In the wrist of a small robot a servo motor drives a strain wave gear directly. This ring joins the two. Zero is the face of the gear's toothed outer ring, plus toward the motor.

The outer ring is 30 across, with six 2.3 mm holes on a 25.5 mm circle; the M2 screws that hold it to its housing go in from the motor's side. The housing's mouth is 34 mm across and reaches to +2. Inside the outer ring turns a thin flexible one, about 20.2 across, whose rim ends level with zero and must not be touched. The drive hub in the middle, 8.3 across, reaches to +3.1.

The motor has a 20 mm pilot, 1.5 high, and two 2.3 mm holes on a 28 mm circle. Its 9 mm shaft should reach to about -4. Motor torque is 0.064 N m; the gear's outer ring sees 3.3 N m at peak. The space is closed and greased. We build 150 a year.

The axial stack gives the thickness. The drive hub ends at 3.1 and the motor's pilot takes 1.5, so a 5 mm ring leaves 0.4 mm between them and puts the shaft's tip at -4.

It is turned from 6061-T6 in one chucking for the fits that matter: 33.97 outside in the housing's mouth, and a 20 mm bore for the motor's pilot. Motor and gear are thus centred on each other. The motor's torque is small, and aluminium keeps the wrist light.

On the gear's side a recess 21.6 across and 0.8 deep lets the flexible rim run free; the ring bears on the toothed outer ring only.

The six gear screws pass through it with their heads sunk 2.2 mm, under the motor's face. They clamp adapter and outer ring together, so the 3.3 N m goes straight into the housing. Two M2 threads for the motor lie midway between gear screws, at 30° and 210°, where nearly 4 mm of metal separates them from the counterbores.

CAD program (CadQuery, mm):

```python
"""J6 motor adapter."""

import cadquery as cq

SLIP = 0.03
SCREW = 2
SCREW_CLEARANCE = 2.3
SCREW_HEAD = 4.1

MOTOR_PILOT = 20
MOTOR_PCD = 28

GEAR_PCD = 25.5
GEAR_SCREWS = 6
GEAR_ROOM = 21.6

ADAPTER_D = 34
ADAPTER_THICK = 5
J6_TWIST = 15  # the gear's screws fall between the motor's
ADAPTER_RELIEF = 0.8  # the adapter bears on the circular spline only, and the flexspline's rim runs free in this recess
ADAPTER_CHAMFER = 0.3
ADAPTER_SCREW_SEAT = ADAPTER_THICK - 2.2

# Disc with the motor's pilot bore
piece = (
    cq.Workplane("XY")
    .circle((ADAPTER_D - SLIP) / 2)
    .extrude(ADAPTER_THICK)
    .edges("%CIRCLE")
    .chamfer(ADAPTER_CHAMFER)
    .faces(">Z")
    .workplane(origin=(0, 0, 0))
    .hole(MOTOR_PILOT)
    .faces(">Z")
    .edges(cq.selectors.RadiusNthSelector(0))
    .chamfer(ADAPTER_CHAMFER)
)

# Recess for the flexspline's rim
piece = piece.cut(cq.Workplane("XY").circle(GEAR_ROOM / 2).extrude(ADAPTER_RELIEF))

# Counterbored holes for the gear's screws, tapped holes for the motor's
piece = (
    piece.faces(">Z")
    .workplane(origin=(0, 0, 0))
    .polarArray(GEAR_PCD / 2, 0, 360, GEAR_SCREWS)
    .cboreHole(SCREW_CLEARANCE, SCREW_HEAD, ADAPTER_THICK - ADAPTER_SCREW_SEAT)
    .faces(">Z")
    .workplane(origin=(0, 0, 0))
    .polarArray(MOTOR_PCD / 2, 45 - J6_TWIST, 360, 2)
    .hole(SCREW)
)

result = piece
```
